Behind the mast of a driverless vehicle the body needs a lid against dust and fingers. Nobody stands on it. Datum: vehicle centre, x forward.
- Body shell: inner faces at x −398.5 and y ±298.5, corner radius 48.5.
- A ledge 27 mm wide runs round inside the shell, with M5 threads at (−310, ±286) and (−386, ±150).
- A front lid ends at x −232 outside the mast, and at x −259.5 between the uprights.
- Mast uprights pass through at x −264 to −200, |y| 160 to 230.
- Cables rise at x −286 to −270, y −153, inside a mast cover whose inner face is at x −296.5.
- Mast posts end 3 mm above the lid.
- Behind the uprights the lift's two chains run up and down through the lid, at x −291.5 to −279.5, |y| 164 to 180.
- Four switch cables, 4 mm thick, rise there too, at x −293.5, |y| 221 and 228.
- 100 a year.

A lid that carries nothing can be thin: 2 mm 5052 aluminium, laser cut flat, with no bends, and powder coated. It drops onto the ledge and takes four M5 screws in 5.5 mm holes.

The outline keeps 1 mm from the shell and from the front lid, so paint and welding errors don't jam it. It keeps 3 mm from the outer side of each upright. Behind the uprights the two notches run back to x −296, which is 4.5 mm behind the lift chains, and the rising cables pass through the same openings without holes or grommets. The switch cables would lie only 0.5 mm from the back edge and chafe, so the wiring's designer is asked to tie them 5 mm further forward where they pass the lid, at x −288.5, which leaves 5.5 mm. The mast cover hides these openings from behind, but not from the front. Between the uprights each leaves a gap of 20 by 36 mm, which lets fingers in, and a chain runs 4 mm beyond the gap. The mast cover's designer is therefore asked for a 1.5 mm sheet angle on each side, from 3 mm to 1300 mm above the lid: one leg runs forward at |y| 130 to x −262, and the other from there out to |y| 157, 3 mm short of the upright. The right one needs a slot where the cables leave the cover. The angles leave gaps of at most 4 mm at the lid between the uprights. Without them the lid doesn't keep fingers out, so the vehicle mustn't run until they are on.

Both notches are open to the front, which makes the lid one piece that can be laid with the uprights already standing. The price is service: the posts end just above it, so it can't be lifted out until the mast frame is off.

CAD program (build123d, mm):

```python
"""Rear deck."""

from functools import cache
from build123d import *

WIDTH = 600
HALF = WIDTH / 2
END_X, CORNER_R = 400, 50
SHELL_T = 1.5
DECK_T = 2
INNER_X, INNER_Y = END_X - SHELL_T, HALF - SHELL_T
REAR_DECK_SCREWS = [(x, s * y) for x, y in ((-310, 286), (-386, 150)) for s in (1, -1)]
UPRIGHT_X = -200
UPRIGHT_Y = 230
UPRIGHT_T = 5
TRACK_W = 54
GUIDE_X = UPRIGHT_X - UPRIGHT_T - TRACK_W / 2
COVER_X = -298
BOX_BACK = -232
EAR_W = 47
DRAG_LUG_T = 4
DRAG_LUG_X = GUIDE_X - EAR_W / 2 - DRAG_LUG_T
CLEAR = {3: 3.4, 4: 4.5, 5: 5.5, 6: 6.6, 8: 9, 10: 11}
UP = (0, 0, 1)
AHEAD = (1, 0, 0)
LEFT = (0, 1, 0)
CUT = Mode.SUBTRACT
STANDING = (Align.CENTER, Align.CENTER, Align.MIN)


def facing(point, way):
    """The place whose z axis points that way; its x axis points up where it can."""
    return Plane(origin=point, x_dir=AHEAD if way[2] else UP, z_dir=way).location


def rounds(axis, d, limits, spots=((0, 0),), mode=Mode.ADD):
    """Cylinders along an axis between limits; a spot gives the other two coordinates."""
    k, low = "XYZ".index(axis), min(limits)
    with Locations(*[facing((*spot[:k], low, *spot[k:]), (AHEAD, LEFT, UP)[k]) for spot in spots]):
        Cylinder(d / 2, max(limits) - low, align=STANDING, mode=mode)


def holes(axis, d, limits, spots=((0, 0),)):
    rounds(axis, d, limits, spots, CUT)


def outline(*corners):
    """A sketch through its corners; a third number rounds that corner."""
    with BuildSketch() as sketch:
        Polygon(*[c[:2] for c in corners], align=None)
        for radius in {c[2] for c in corners if len(c) == 3}:
            fillet([v for v in sketch.vertices() if (round(v.X, 3), round(v.Y, 3), radius) in [(round(c[0], 3), round(c[1], 3), *c[2:]) for c in corners]], radius)
    return sketch.sketch


def deck_plan(rear, front, gap):
    r = CORNER_R - SHELL_T - gap
    return outline((front, gap - INNER_Y), (front, INNER_Y - gap), (rear + gap, INNER_Y - gap, r), (rear + gap, gap - INNER_Y, r))


@cache
def make_rear_deck():
    outer, inner, back = UPRIGHT_Y + 3, 140, COVER_X + 2
    half = [(0, outer), (back, outer, 4), (back, inner, 4), (DRAG_LUG_X - 1, inner)]
    with BuildPart() as deck:
        extrude(deck_plan(-INNER_X, BOX_BACK - 1, 1), DECK_T, dir=UP)
        extrude(outline(*half, *[(x, -y, *r) for x, y, *r in reversed(half)]), DECK_T, dir=UP, mode=CUT)
        holes("Z", CLEAR[5], (0, DECK_T), REAR_DECK_SCREWS)
    return deck.part


result = make_rear_deck()
```
